Two parallel carbon rods, 20 mm thick and 366 mm apart, form a robot's forearm, 1,000 mm from pivot to pivot, and something must keep them from leaning over like a gate when 200 N pushes one end across them. Flat seats lie 12 mm above the rods' plane: at each of the four ends, with M5 threads on the rod's axis 74 and 98 mm from the pivot, and on a collar at each rod's middle, with M5 threads 12 mm either side of the middle and 22 mm inward of the rod. It swings with the arm, so weight counts; the yearly need is 80.

All the seats lie in one plane, so a flat sheet will do: 3 mm 6061, laser-cut with its twelve 5.5 mm holes and no bends.

Two crosses stand end to end, with struts 19 mm wide at 40°. The push gives each strut 200 / (2 sin 40°) = 156 N. From the crossing to the rod a strut is 285 mm long and buckles at π² × 69,000 × 42.8 / 285² = 359 N.

One long cross over the same rods would lie at about 24°. Its struts would carry 246 N over 450 mm and buckle at 144 N, so the collars in the middle earn their place.

Large radii, 88 mm at the crossings, lead one strut into the next. The sheet passes 2 mm above the rods and touches only its seats. It ends 7 mm beyond the last holes.

CAD program (build123d, mm):

```python
"""Brace."""

from math import cos, radians, tan
from build123d import *

def both_sides(*points):
    return [(side * x, y) for side in (1, -1) for x, y in points]


def four_corners(*points):
    return [(x, side * y) for side in (1, -1) for x, y in both_sides(*points)]


FOREARM = 1000
ROD_Z = 183
CLEAR = {5: 5.5, 6: 6.6, 8: 9}
FITTING_SCREW_X = (74, 98)
CLAMP_L = 40
CLAMP_SCREW_Z = 161
CLAMP_PITCH = 24
BRACE_T, STRUT_W, STRUT_ANGLE, BRACE_CROSS, BRACE_BLEND, BRACE_EDGE = 3, 19, 40, 206, 88, 198
BRACE_PAD, BRACE_TIP, BRACE_PAD_IN, BRACE_CORNER = 392, 433, 168, 3  # from the forearm's middle
BRACE_HOLES = four_corners(*[(FOREARM / 2 - x, ROD_Z) for x in FITTING_SCREW_X], (CLAMP_PITCH / 2, CLAMP_SCREW_Z))


def facing(origin, normal, x_dir=(1, 0, 0)):
    return Plane(origin, x_dir, normal)


def spots(points, z, up=1):
    """Places for holes that enter the face at z, which looks up or down."""
    return Locations(*[facing((x, y, z), (0, 0, up)) for x, y in points])


def rounded(corners, sx=1, sy=1):
    """A polygon through corners (x, y, radius)."""
    with BuildSketch() as shape:
        with BuildLine():
            Polyline([(sx * x, sy * y) for x, y, _ in corners], close=True)
        make_face()
        for x, y, radius in corners:
            if radius:
                fillet(shape.vertices().sort_by_distance((sx * x, sy * y, 0))[0], radius)
    return shape.sketch


def brace_outline():
    """Two crosses end to end, about the forearm's middle."""
    slope = tan(radians(STRUT_ANGLE))
    rise = STRUT_W / 2 / cos(radians(STRUT_ANGLE))
    waist = rise / slope
    upper = lambda y, way: BRACE_CROSS + way * (y - rise) / slope  # where a strut's outer edge reaches y
    pad_in = BRACE_CROSS + (BRACE_PAD_IN + rise) / slope
    quarter = [(CLAMP_L / 2, BRACE_EDGE, BRACE_CORNER), (upper(BRACE_PAD_IN - 10, -1), BRACE_PAD_IN - 10, 40), (BRACE_CROSS, rise, BRACE_BLEND),
               (BRACE_PAD, rise + (BRACE_PAD - BRACE_CROSS) * slope, 20), (BRACE_PAD, BRACE_EDGE, BRACE_CORNER), (BRACE_TIP, BRACE_EDGE, BRACE_CORNER),
               (BRACE_TIP, BRACE_PAD_IN + 4, 8), (pad_in - 4, BRACE_PAD_IN - 4 * slope, 30)]
    half = quarter + [(BRACE_CROSS + waist, 0, BRACE_BLEND)] + [(x, -y, r) for x, y, r in reversed(quarter)]
    apex = BRACE_CROSS * slope - rise
    with BuildSketch() as shape:
        add(rounded(half + [(-x, y, r) for x, y, r in reversed(half)]))
        add(rounded([(BRACE_CROSS - waist, 0, BRACE_BLEND), (0, apex, BRACE_BLEND), (waist - BRACE_CROSS, 0, BRACE_BLEND), (0, -apex, BRACE_BLEND)]), mode=Mode.SUBTRACT)
    return shape.sketch


with BuildPart() as part:
    extrude(brace_outline(), BRACE_T, dir=(0, 0, 1))
    with spots(BRACE_HOLES, BRACE_T):
        Hole(CLEAR[5] / 2)

result = part.part
```
